- Ties a transformer's laminated core to earth at one single point, so that it cannot float to a high voltage.
- Current: only the core's small charging current.
- Datum: an M10 bolt through the top flange of the painted steel core clamp; heights count from the flange's upper face.
- Toward the core, the flange ends 45 from the bolt. The joint between two packets of core sheets lies 58 from it.
- The outer packet's top edge is 26 below the datum and the packet is 100 high. The clamp squeezes these sheets together.
- The sheets must part round whatever lies between them, so it has to be thin.
- Hot oil, steady 100 Hz hum, no access after assembly.
- One per transformer, 200 a year.

Thinness comes first, because the core's sheets have to close again round the strap. Copper 0.61 thick is only a little more than two 0.27 core sheets, and at 25 wide it still has 15 mm² for a very small current.

From the bolt the strap runs flat over the clamp's flange, folds down once 58 away, and drops 81. The last 55 of that lies between the packets, where the clamp's own pressure makes the contact; no screw or weld touches the core. The strap also goes on 15 beyond the bolt's centre, so the washer bears on copper all round its 11 mm hole.

It is laser-cut from sheet and bent once with an inside radius of 1. The copper stays bare: the sealed oil keeps air from both contacts, which matters because nobody can reach them again.

On the clamp's paint the strap could leave the core unearthed. The clamp's designer is therefore asked to mask the flange's upper face before painting, so that clean steel stays bare for 15 all round the bolt's centre. That reaches 5 past the rim of the 20 mm washer, so all the copper it presses lies on steel.

The clamp itself is earthed through the hangers that join it to the tank's cover, and their washers would sit on the same paint. So the same masking is asked round one hanger hole, for 22 from its centre: the 37 mm washer there can sit 3 off centre and then reaches 21.5.

The part in CadQuery (millimetres):

```python
"""Core earth strap. Origin at its bolt on the rear clamp; the leg goes down between the yoke's packets."""

import cadquery as cq

CLEAR = {4: 4.5, 6: 6.6, 8: 9, 10: 11, 12: 13.5, 16: 17.5}
PACKETS = ((200, 108), (190, 148), (180, 171), (165, 196), (150, 215), (130, 234), (100, 255))  # width of strip, depth of stack
STACK = PACKETS[-1][1]
BOARD_T = 3
CLAMP_H = 152.4
CLAMP_BACK = STACK / 2 + BOARD_T
CLAMP_GAUGE = 45  # line of the holes in the flanges
ROD_Y = CLAMP_BACK + CLAMP_GAUGE
STRAP_W = 25
STRAP_T = 0.61
STRAP_BEND = 1
STRAP_IN = 55
STRAP_Y, STRAP_TIP = PACKETS[-2][1] / 2, PACKETS[-1][0] / 2 - STRAP_IN  # from the top yoke's axis

leg = STRAP_Y - ROD_Y  # outer face of the leg
tip = STRAP_TIP - CLAMP_H / 2
outer_bend = STRAP_BEND + STRAP_T

strap = (
    cq.Workplane("YZ")
    .moveTo(15, 0)
    .lineTo(leg + outer_bend, 0)
    .tangentArcPoint((-STRAP_BEND, -STRAP_BEND))
    .lineTo(leg + STRAP_T, tip)
    .lineTo(leg, tip)
    .lineTo(leg, STRAP_T - outer_bend)
    .tangentArcPoint((outer_bend, outer_bend))
    .lineTo(15, STRAP_T)
    .close()
    .extrude(STRAP_W / 2, both=True)
    .faces(">Z")
    .workplane(origin=(0, 0, 0))
    .hole(CLEAR[10])
)

result = strap
```
